Behind a stair climber's mast, this part holds two batteries and a control box. Datum: the machine's middle, the rear face of the mast's posts, and the level on which the batteries stand.
- The posts' rear faces run from 142 to 167 mm either side.
- Two batteries of 5.7 kg, 77 × 181 × 167 mm, stand side by side, centred 121.5 mm back. Their clamp rods (M6) are at ±85 mm, 129 mm back.
- Two upright stays, on M8 screws, stand at ±128 mm, 33 mm back.
- The control box hangs on M5 screws at ±67 mm, 160 and 176 mm up.
- The batteries' case needs M5 nuts at ±106 mm, 75 and 195 mm back.
- Five bundles of cable drop 20 mm behind the posts at −46, −8, 10, 28 and 64 mm.
- A motor ends 38 mm below. Allow 3 g of jolts; 200 a year.

A shelf and an upright back do the job, so it is one L folded from 3 mm S235, which bends easily and takes a weld to the posts. Both legs are 322 mm wide at the fold, to reach the posts, and narrow further out where only batteries and box need them.

The stays carry the shelf 33 mm behind the posts, and the batteries' weight acts 88 mm further back. That is 112 N × 0.088 m = 9.9 N m, or less than 28 MPa across the 236 mm wide part and 84 MPa at 3 g. No ribs are needed, and the motor below stays clear.

All holes are cut flat before folding: 15 mm for the cables' grommets, 9 mm for the stays, 6.6 mm for the clamp rods, 6.4 mm for clinch nuts and 5.5 mm for the box. The upright also has a 100 mm opening.

The model, in OpenSCAD:

```openscad
// Battery carrier. The origin is the mast's hinge, y runs to the rear and z up the mast:
// the posts' rear face lies at y = -5, and the batteries stand at z = 278.

$fn = 96;
eps = 0.01;

SIDES = [-1, 1];  // left, right
SHEET = 3;
PLATE = 6;
CLEARANCE = [[5, 5.5], [6, 6.6], [8, 9]];
WELDED_PLAY = 0.5;  // at each side of a welded frame that turns in another
TRACK_X = 215;
BEAM_W = 80;
KNEE_X = TRACK_X - BEAM_W / 2 - PLATE;  // inner face of the chassis' side plates, between which the mast turns
HINGE_COLLAR_T = 1.5;
FRAME_X = KNEE_X - HINGE_COLLAR_T - WELDED_PLAY;
POST_D = 50;
POST_Y = -30;
POST_BACK = POST_Y + POST_D / 2;
STAY_X = 128;
STAY_Y = 28;
SHELF_Z = 278;
SHELF_BACK = 214;
CARRIER_TOP = 467;
CARRIER_HOLE_Z = 375;
CARRIER_BACK = POST_BACK + SHEET;
CLAMP_BAR_Y = 124;
CLAMP_BOLT_X = 85;
BOX_SCREWS = [for (s = SIDES, z = [438, 454]) [s * 67, z]];
CASE_SCREWS = [for (s = SIDES, y = [70, 190]) [s * 106, y]];
DRIVERS_X = [-57, -8, 28, 64];
DUCT_Y = 15;
DUCT_X = [-46, DRIVERS_X[1], 10, DRIVERS_X[2], DRIVERS_X[3]];  // track, tilt, signal, wheel, lift

STAYS = [for (s = SIDES) [s * STAY_X, STAY_Y]];
GROMMETS = [for (x = DUCT_X) [x, DUCT_Y]];
GROMMET_D = 15;
CLAMP_BOLTS = [for (s = SIDES) [s * CLAMP_BOLT_X, CLAMP_BAR_Y]];
CLINCH_D = 6.4;

under = SHELF_Z - SHEET;
web = 2 * SHEET;

// The points of an arc of radius r that rounds corner p between its neighbours a and b.
function rounded(p, r, a, b) =
    let (
        back = (a - p) / norm(a - p),
        on = (b - p) / norm(b - p),
        half = acos(back * on) / 2,
        centre = p + (back + on) / norm(back + on) * r / sin(half),
        from = p + back * r / tan(half) - centre,
        start = atan2(from[1], from[0]),
        sweep = -sign(cross(back, on)) * (180 - 2 * half),
        steps = ceil($fn * abs(sweep) / 360)
    )
    [for (i = [0 : steps]) centre + r * [cos(start + sweep * i / steps), sin(start + sweep * i / steps)]];

// The corners of an outline that is symmetric about x = 0, from those of its right half.
function mirrored(half) =
    concat(half, [for (i = [len(half) - 1 : -1 : 0]) [-half[i][0], half[i][1], half[i][2]]]);

// A face through corners [x, y, radius].
module outline(corners) {
    n = len(corners);
    xy = [for (c = corners) [c[0], c[1]]];
    polygon([
        for (i = [0 : n - 1])
            each corners[i][2] > 0
                ? rounded(xy[i], corners[i][2], xy[(i + n - 1) % n], xy[(i + 1) % n])
                : [xy[i]]
    ]);
}

module cut_circles(d, points) {
    for (p = points) translate(p) circle(d = d);
}

module drill(d, points) {
    for (p = points)
        translate([p[0], p[1], under - eps]) cylinder(d = d, h = SHEET + 2 * eps);
}

// The bend between the back and the shelf.
module fold() {
    rotate([90, 0, 90])
        linear_extrude(2 * (FRAME_X - 6), center = true)
            outline([
                [POST_BACK, under + 20, 0],
                [POST_BACK, under, 2 * SHEET],
                [POST_BACK + 20, under, 0],
                [POST_BACK + 20, SHELF_Z, 0],
                [CARRIER_BACK, SHELF_Z, SHEET],
                [CARRIER_BACK, under + 20, 0]
            ]);
}

module back() {
    translate([0, CARRIER_BACK, 0]) rotate([90, 0, 0])
        linear_extrude(SHEET) difference() {
            outline(mirrored([
                [FRAME_X - 6, under + web, 0],
                [FRAME_X - 6, 350, 5],
                [105, 350, 10],
                [105, CARRIER_TOP, 8]
            ]));
            cut_circles(100, [[0, CARRIER_HOLE_Z]], $fn = 192);
            cut_circles(lookup(5, CLEARANCE), BOX_SCREWS);
        }
}

module shelf() {
    translate([0, 0, under])
        linear_extrude(SHEET)
            outline(mirrored([
                [FRAME_X - 6, POST_BACK + web, 0],
                [FRAME_X - 6, 40, 10],
                [118, 70, 10],
                [118, SHELF_BACK, 8]
            ]));
}

difference() {
    union() {
        fold();
        back();
        shelf();
    }
    drill(GROMMET_D, GROMMETS);
    drill(lookup(8, CLEARANCE), STAYS);
    drill(lookup(6, CLEARANCE), CLAMP_BOLTS);
    drill(CLINCH_D, CASE_SCREWS);
}
```
